To turn on the spot, our flapping robot shifts the lower ends of its wing roots, one forward and one back. One bar on a servo does this, swinging ±25°.

From the servo's top face on its axis, with y backwards, the bar meets two carbon rods, 1.5 mm in diameter, at x = ±41.9, y = −3.1, at a height of 5.5 mm. The rods hang from above, slide up and down in the bar and tilt by up to 19°. Soft foam wing sheet runs down beside them, with a window 10 mm high and 2.5 mm deep in its edge at the bar, and mustn't be caught where rod and bar meet.

The servo's moulded horn stays on its spline: hub 6 mm, top at 5.3 mm, blade 1.5 mm thick and 3.6 mm wide, its end centred 5.5 mm out. An M2 screw holds it all down. Stall torque: 0.15 N·m. One per robot, 200 robots a year.

The load is light: if one side jams, the whole 0.15 N·m gives 3.6 N at that end. The bar is sintered in PA12 and used as printed, except for its two eyes, which must be drilled.

Each arm sweeps 4.3° forward to meet its rod and tapers from 6.6 x 4.4 mm near the hub to 3 x 1.8 mm. At 20 mm out, where it is 4.4 x 3.2 mm, the jammed load gives about 8 MPa.

The ends are closed eyes of 1.8 mm bore, flared at 45° from both faces so that only a short land is left in the middle. At 19° the rod needs 1.72 mm there, but a sintered hole this small comes out 0.1 to 0.2 mm tight, so as printed it can bind. Each eye must be opened with a 1.9 mm drill before the bar is fitted; then the rod can tilt and slide freely. An upright fin, 12 mm high, stands just inboard of each eye and keeps the foam off it.

The 8.2 mm hub has a pocket underneath for the servo's horn, whose blade takes the torque; glue fills the gap. The screw's head sits in a recess on a 1 mm roof and clamps the bar down.

CAD program (CadQuery, mm):

```python
"""Yaw bar. Origin on the servo's top face; the arms sweep forward to the wing roots."""

import math
import cadquery as cq

TRIM = 5  # degrees; both gearboxes, which carry the wings, are turned this far forward
PIVOT_X = 6  # dihedral pivots
HINGE = (36, 0)  # wing hinge, from the dihedral pivot
YAW_Z = 122.5
GLUE_GAP = 0.1
EYE_D = 4.4
M2_CLEAR = 2.4
YAW_SERVO_Z = 117
SERVO_HORN_D = 6
HORN_Z = (1.8, 5.3)
BLADE_WIDTH = 3.6
BLADE_X = 5.5
HORN_D = 8.2
HORN_ROOF = 1
BAR_SECTIONS = [(1, 6.6, 4.4), (8, 6, 4.2), (20, 4.4, 3.2), (40.2, 3, 1.8)]  # along the bar, width, height
BAR_HUB_H, BAR_POCKET, BAR_POCKET_FLOOR, BAR_POCKETS = 4.8, (2.6, 1.2), 0.9, (23.5, 27, 30.5)
BAR_EYE_D, BAR_EYE_T, BAR_EYE_BORE, BAR_EYE_FLARE = 4.6, 1.8, 1.8, 0.7
FIN_H, FIN_W, FIN_T, FIN_EDGE, FIN_GAP = 12, 2.4, 1.6, 0.9, 2.4


def polar(start, length, angle):
    return start[0] + length * math.cos(math.radians(angle)), start[1] + length * math.sin(math.radians(angle))


def heading(a, b):
    return math.degrees(math.atan2(b[1] - a[1], b[0] - a[0]))


ROOT = polar((PIVOT_X, 0), HINGE[0], -TRIM)


def post(d, z0, z1, at=(0, 0)):
    return cq.Workplane("XY", origin=(*at, z0)).circle(d / 2).extrude(z1 - z0)


def bore(d, z0, z1, at, lead):
    """An upright hole with a lead-in at both mouths."""
    r = d / 2
    return (
        cq.Workplane("XZ", origin=(*at, 0))
        .polyline([(0, z0), (r + lead, z0), (r, z0 + lead), (r, z1 - lead), (r + lead, z1), (0, z1)])
        .close()
        .revolve(360, (0, 0), (0, 1))
    )


def rounded_rect(width, height, radius):
    return cq.Sketch().rect(width, height).vertices().fillet(radius).reset()


def horn_pocket(turn=0):
    """Takes the servo's horn from below; the blade carries the torque, and glue fills the play."""
    width = BLADE_WIDTH + 2 * GLUE_GAP
    blade = cq.Workplane("XY").center(BLADE_X / 2, 0).slot2D(BLADE_X + width, width).extrude(HORN_Z[1])
    return post(SERVO_HORN_D + 2 * GLUE_GAP, 0, HORN_Z[1]).union(blade).rotate((0, 0, 0), (0, 0, 1), turn)


level, reach = YAW_Z - YAW_SERVO_Z, math.hypot(*ROOT)

sections = [
    rounded_rect(width, height, 0.6).moved(cq.Location(cq.Vector(0, 0, x))) for x, width, height in BAR_SECTIONS
]
fin = reach - FIN_GAP  # keeps the foam off the eye
fin_plate = (
    cq.Workplane("XZ")
    .polyline(
        [
            (fin - FIN_W, -FIN_T / 2),
            (fin - FIN_EDGE, -FIN_H / 2),
            (fin, -FIN_H / 2),
            (fin, FIN_H / 2),
            (fin - FIN_EDGE, FIN_H / 2),
            (fin - FIN_W, FIN_T / 2),
        ]
    )
    .close()
    .extrude(FIN_T / 2, both=True)
)
pockets = (
    cq.Workplane("XY", origin=(0, 0, BAR_POCKET_FLOOR))
    .pushPoints([(x, 0) for x in BAR_POCKETS])
    .placeSketch(rounded_rect(*BAR_POCKET, 0.4))
    .extrude(FIN_H / 2)
)
arm = (
    cq.Workplane("YZ")
    .placeSketch(*sections)
    .loft(ruled=True)
    .union(post(BAR_EYE_D, -BAR_EYE_T / 2, BAR_EYE_T / 2, (reach, 0)))
    .union(fin_plate)
    # a closed eye, in which the root rod slides and tilts
    .cut(bore(BAR_EYE_BORE, -BAR_EYE_T / 2, BAR_EYE_T / 2, (reach, 0), lead=BAR_EYE_FLARE))
    .cut(pockets)
)

yaw_bar = post(HORN_D, level - BAR_HUB_H / 2, level + BAR_HUB_H / 2)
for hand in (-1, 1):
    turn = heading((0, 0), (hand * ROOT[0], ROOT[1]))
    yaw_bar = yaw_bar.union(arm.rotate((0, 0, 0), (0, 0, 1), turn).translate((0, 0, level)))
yaw_bar = (
    yaw_bar.cut(horn_pocket(heading((0, 0), ROOT)))
    .cut(post(M2_CLEAR, 0, level + BAR_HUB_H / 2))
    .cut(post(EYE_D, HORN_Z[1] + HORN_ROOF, level + BAR_HUB_H / 2))
)

result = yaw_bar
```
